This tub keeps a pack of wet wipes, 170 x 100 x 80 mm, inside a wipe warmer at up to 50 °C. It must not leak, and its contents should show faintly from outside.

Heights are from the table; "in" means inside a 235 x 165 mm plan with 84 mm straight fronts and corners of 100 then 50 mm radius.

- The housing's inner wall is 2.5 mm in. Its four ribs, at y ±33, reach 5.7 mm in and carry the tub at z 86.4.
- Housing bosses end at z 5.8, at x ±92. Screws of 2.9 mm come up through them to z 13.6.
- The cover's warm plate is at z 88.7. Its soft seal lands at z 88, 11 to 13 mm in; a collar inside the seal is 15 mm in.
- Two lock lugs, 2.6 x 13.5 mm with tips 1 mm thick, come down at x ±109.9, y −7.75, up to 2 mm off line. Lock sliders beneath, up to z 86.2, hook the lugs and push upward with 3 N each, 3.4 to 5.5 mm in, from y −30 to 23.

Quantity: 60,000 a year.

A closed, lotion-proof and translucent vessel points to polypropylene, injection moulded with a gate under the floor. The 1.6 mm walls lean 1.5° for draft, and 5 mm floor corners wipe clean.

The inner floor is at z 7.7, which leaves 81 mm below the warm plate for the 80 mm pack. The mouth is 14 mm in, so the cover's collar enters with 1 mm to spare.

The rim is a flat flange from the mouth out to 3.1 mm in. It rests on the housing's ribs, gives the seal a flat landing and takes the lock sliders' push from below, near its outer edge. Two slots let the lugs through. Their sides flare by 15°, so the lugs' thin tips find them from 2 mm off line. They lie outside the seal.

The screws enter blind bosses at x ±92, closed on top, so the floor has no hole. The bosses leave 176 mm between them for the 170 mm pack.

The model, in CadQuery:

```python
"""Tub."""

import math
import cadquery as cq

HALF_L, HALF_W = 117.5, 82.5
FLAT, R_SIDE, R_END = 42, 100, 50  # half of the straight front, and the two arcs of each corner
DRAFT = 1
BODY_WALL = 2.5
BODY_LEAN = 1.8
STROKE = 7
TONGUE_W = 7
LUG_IN = 6.3
LUG_T = 2.6
LUG_STEM = 7
LUG_CLEAR = 1
TUB_WALL, TUB_IN, TUB_LEAN, TUB_R, TUB_FLOOR, TUB_RIM = 1.6, 14, 1.5, 5, 6.1, 88
TUB_SCREWS = [(-92, 0), (92, 0)]
TUB_PLAY = 0.6
SCREW_L = 9.5
PILOT = 2.3
BOSS_D = 6
RIM_UNDER = TUB_RIM - TUB_WALL
LUG_TIP, LUG_ROOT = STROKE / 2 - TONGUE_W / 2 - LUG_CLEAR, -STROKE / 2 - TONGUE_W / 2 - 0.5
LUG_W = LUG_TIP - LUG_ROOT + LUG_STEM
LUGS = [(x * (HALF_L - LUG_IN - LUG_T / 2), LUG_TIP - LUG_W / 2) for x in (-1, 1)]


def tan(degrees):
    return math.tan(math.radians(degrees))


def grown(size, by):
    return size[0] + 2 * by, size[1] + 2 * by, size[2] + by


def outline(inset, z):
    """The product's plan at height z, drawn in by inset."""
    side, run = cq.Vector(FLAT, HALF_W - R_SIDE), HALF_L - R_END - FLAT
    way = cq.Vector(run, math.sqrt((R_SIDE - R_END) ** 2 - run**2)).normalized()
    a, b = cq.Vector(FLAT, HALF_W - inset), side + way * (R_SIDE - inset)
    c = cq.Vector(HALF_L - inset, side.y + way.y * (R_SIDE - R_END))
    return (
        cq.Workplane("XY", origin=(0, 0, z))
        .moveTo(-a.x, a.y)
        .lineTo(a.x, a.y)
        .tangentArcPoint((b.x, b.y), relative=False)
        .tangentArcPoint((c.x, c.y), relative=False)
        .lineTo(c.x, -c.y)
        .tangentArcPoint((b.x, -b.y), relative=False)
        .tangentArcPoint((a.x, -a.y), relative=False)
        .lineTo(-a.x, -a.y)
        .tangentArcPoint((-b.x, -b.y), relative=False)
        .tangentArcPoint((-c.x, -c.y), relative=False)
        .lineTo(-c.x, c.y)
        .tangentArcPoint((-b.x, b.y), relative=False)
        .tangentArcPoint((-a.x, a.y), relative=False)
        .close()
        .val()
    )


def hull(inset, z0, z1, lean=0, radius=0):
    """A solid on the plan that leans in from z0 down to z1, where its edge is rounded."""
    wires = [outline(inset, z0), outline(inset + abs(z1 - z0) * tan(lean), z1)]
    body = cq.Workplane(obj=cq.Solid.makeLoft(wires, True))
    return body.edges("<Z").fillet(radius) if radius else body


def pad(size, z0, z1, draft=DRAFT):
    """A block of size (x, y, corner radius) at z0 that narrows toward z1."""

    def rounded(x, y, radius):
        return cq.Sketch().rect(x, y).vertices().fillet(radius)

    end = rounded(*grown(size, -abs(z1 - z0) * tan(draft)))
    return (
        cq.Workplane("XY", origin=(0, 0, z0))
        .placeSketch(rounded(*size), end.moved(cq.Location((0, 0, z1 - z0))))
        .loft(ruled=True)
    )


def posts(d, z0, z1, draft=DRAFT):
    """Round posts at the screws, d across at z0, that narrow toward z1."""
    return (
        cq.Workplane("XY", origin=(0, 0, z0))
        .pushPoints(TUB_SCREWS)
        .circle(d / 2)
        .extrude(z1 - z0, taper=draft)
    )


def level(x, y, z):
    """Selects the edges at height z that lie within x and y of the middle."""
    return cq.selectors.BoxSelector((-x, -y, z - 0.1), (x, y, z + 0.1), boundingbox=True)


def tub_solid(depth):
    return hull(TUB_IN - TUB_WALL + depth, TUB_RIM, TUB_FLOOR + depth, TUB_LEAN, TUB_R + TUB_WALL - depth)


# Holds the wipes; its rim lies on the body's ribs, carries the gasket and covers the locks
part = (
    tub_solid(0)
    .union(hull(BODY_WALL + TUB_PLAY, TUB_RIM, RIM_UNDER, BODY_LEAN))
    .edges(level(HALF_L - 8, HALF_W - 8, RIM_UNDER))
    .fillet(0.8)
    .cut(tub_solid(TUB_WALL))
    .edges(level(HALF_L - 8, HALF_W - 8, TUB_RIM))
    .fillet(0.7)
)

# Flared slots in the tub's rim, which lead the lock lugs in
slot = pad((LUG_T + 1.8, LUG_W + 2, 0.5), RIM_UNDER, TUB_RIM, -15)
for x, y in LUGS:
    part = part.cut(slot.translate((x, y, 0)))

# closed bosses keep the tub tight
part = (
    part.union(posts(BOSS_D + 0.4, TUB_FLOOR + TUB_WALL, TUB_FLOOR + SCREW_L + 0.5))
    .edges(level(TUB_SCREWS[1][0] + BOSS_D, BOSS_D, TUB_FLOOR + TUB_WALL))
    .fillet(0.8)
    .cut(posts(PILOT + 0.1, TUB_FLOOR, TUB_FLOOR + SCREW_L - 1, 0.5))
)

result = part
```
